In a robot's wrist, a long drive shaft ends in a bevel gear. A bearing in front of that gear must be held so that the shaft can't bend away from its mate. Datum: the point where the two bevel gears' axes meet; mm.

- Ball bearing 20 × 32 × 7 on the shaft's axis, from 10.5 to 17.5 along it.
- The housing's floor lies 43.5 to one side, parallel to the shaft. Through it come two M5 screws at ±19 across the shaft and two 4 mm dowels at ±8, all 14.3 along it.
- The shaft's own gear teeth begin 20.4 along the shaft. The mate's begin 20.4 from the shaft's axis, on the side away from the floor.
- The pocket in the floor is 60 wide across the shaft.
- Load: 1.5 kN across the shaft, reversing, and the gear's thrust of 0.5 kN along it, away from the datum, which no other bearing takes; in oil.
- Needed: 400 a year.

The gears leave a slot about as thick as the bearing, so the support is a single plate standing on edge. At 9.53 mm it spans 9.5 to 19.0 along the shaft, 1.4 mm short of the teeth. Round the bearing its radius is 19.5 mm, which leaves 0.9 mm to the mate's teeth and 3.5 mm of wall.

Toward the floor it widens to a foot of 52 mm. The load across the shaft lies in the plane of the plate, where it is stiffest: 1.5 kN at 43.5 mm gives 65 N m, and 65,000/(9.53 × 52²/6) = 15 N/mm² at the foot, or under 20 with its holes taken off. The thrust bends the plate the thin way: 0.5 kN at 43.5 mm gives 22 N m, and 22,000/(52 × 9.53²/6) = 28 N/mm². Together they stay under 50 at the foot's corners, a small part of what C45 bears.

The screws are the weaker point. The thrust tips the foot about an edge only 4.8 mm from them, which takes 22,000/4.8 = 4,600 N, a third of the 14 kN with which two M5 of class 8.8 clamp it. So the foot holds, but at full load one corner can lift slightly, as the clamping presses with only 14,000/430 = 33 N/mm² there. The screws are therefore set with thread lock.

The outline is laser-cut from C45 plate. Then the foot is milled flat, drilled for M5 and reamed for the dowels, which set the bearing in line. Steel holds M5 threads in an edge where only 2.3 mm remains on either side. The bearing's seat ends at a lip with a 29 mm hole, which stops the outer ring only.

CAD program (CadQuery, mm):

```python
"""Shaft support. Z runs along the shaft toward its gear, and z = 0 lies 9.5 along it from the brief's datum; X points to the housing's floor."""

import math
import cadquery as cq

SNUG = 0.01


def polar(r, angle):
    return r * math.cos(math.radians(angle)), r * math.sin(math.radians(angle))


BEARINGS = {"61804": ("ball", 20, 32, 7, 18)}
METRIC = {5: (0.8, 5.5, 10, 8.5)}


def drilled(y, d, depth, drill_d, drill_depth):
    """A blind hole in the floor face. drill_depth: how deep the drill's full diameter goes."""
    line = [(0, 0), (0, d / 2), (-depth, d / 2), (-depth, drill_d / 2), (-drill_depth, drill_d / 2), (-drill_depth - 0.3 * drill_d, 0)]
    return (
        cq.Workplane("XY", origin=(SUPPORT_FLOOR, y, SUPPORT_THICK / 2))
        .polyline(line).close()
        .revolve(360, (0, 0), (1, 0))
    )


LEAD_IN = 0.5


def bore_for(bearing):
    """The seat that grips its outer ring: K7, as N7 would close a small ball bearing's play."""
    return BEARINGS[bearing][2] - SNUG


def width_of(bearing):
    return BEARINGS[bearing][3]


SUPPORT_FLOOR, SUPPORT_THICK, SUPPORT_FEET, SUPPORT_DOWELS = 43.5, 9.53, (-19, 19), (-8, 8)
SUPPORT_R = 19.5

# The flanks run from the round end toward (SUPPORT_FLOOR + 1.5, +-26), and stop at the floor
corner = (SUPPORT_FLOOR + 1.5, 26)
tangent = math.degrees(math.atan2(corner[1], corner[0]) + math.acos(SUPPORT_R / math.hypot(*corner)))
u, v = polar(SUPPORT_R, tangent)
half_width = v + (corner[1] - v) * (SUPPORT_FLOOR - u) / (corner[0] - u)

piece = (
    cq.Workplane("XY")
    .moveTo(SUPPORT_FLOOR, -half_width)
    .lineTo(SUPPORT_FLOOR, half_width)
    .lineTo(u, v)
    .threePointArc((-SUPPORT_R, 0), (u, -v))
    .close()
    .extrude(SUPPORT_THICK)
)

# Bearing seat with its lead-in, and the shoulder behind it
piece = (
    piece
    .moveTo(0, 0).circle(29 / 2).cutThruAll()
    .moveTo(0, 0).circle(bore_for("61804") / 2).cutBlind(1 + width_of("61804"))
    .faces("<Z").edges(cq.selectors.RadiusNthSelector(0)).chamfer(LEAD_IN)
)

# Tapped holes for the feet
pitch = METRIC[5][0]
for y in SUPPORT_FEET:
    piece = piece.cut(drilled(y, 5, 13, round(5 - pitch + 0.01, 1), 13 + 3 * pitch))

# Reamed holes for the dowels
for y in SUPPORT_DOWELS:
    piece = piece.cut(drilled(y, 4, 7, 4 - 0.2, 7 + 1.5))

result = piece
```
